Two legs, 20 mm square, form the end frame of a storage bench, and a pair of identical members, one high and one low, holds them apart. Measured from its middle, each member ends on the legs' facing sides at ±176 mm; the high one lies level with the leg tops under the case's floor and side, and has two 25 mm wide steel tabs joined to its inner face at ±112 mm. The side spreads up to 1,100 N along it, the frame is joined permanently and coated as one piece, and the factory needs 40,000 members a year.

With the load spread along it, the high member bends by at most 1,100 × 352 / 8 = 48 N·m. A 20 × 20 × 1.2 mm tube has a section modulus of about 506 mm³, which gives 96 MPa against 235 for S235. The same tube serves the low position, and its width matches the legs, so the faces line up.

Each piece is 352 mm long with square-sawn ends, which close tightly on the legs for MIG welding.

The welds seal both ends. A 4 mm hole in the lower wall, 15 mm from each end, lets hot gas out while the last seam is closed, and lets washing liquid drain before powder coating. Facing down, the holes are out of sight. A drill jig places both.

The model, in OpenSCAD:

```openscad
// Cross tube.

$fn = 96;

DEPTH = 395;
TUBE = 20;
TUBE_R = 2;
FRAME_IN_Y = 1.5;
TUBE_WALL = 1.2;
VENT_D = 4;
VENT_IN = 15;
LEG_Y = DEPTH / 2 - FRAME_IN_Y - TUBE / 2;
CROSS_L = 2 * LEG_Y - TUBE;
VENT_YS = [-CROSS_L / 2 + VENT_IN, CROSS_L / 2 - VENT_IN];
eps = 0.01;

module rounded_bar(size, radius, length = CROSS_L) {
    rotate([90, 0, 0])
        linear_extrude(length, center = true)
            offset(r = radius)
                offset(delta = -radius)
                    square(size, center = true);
}

module vents() {
    for (y = VENT_YS)
        translate([0, y, -TUBE / 2 - eps])
            cylinder(d = VENT_D, h = 2 * TUBE_WALL + eps);
}

module tube() {
    difference() {
        rounded_bar(TUBE, TUBE_R);
        rounded_bar(TUBE - 2 * TUBE_WALL, TUBE_R - TUBE_WALL, CROSS_L + 2 * eps);
        vents();
    }
}

tube();
```
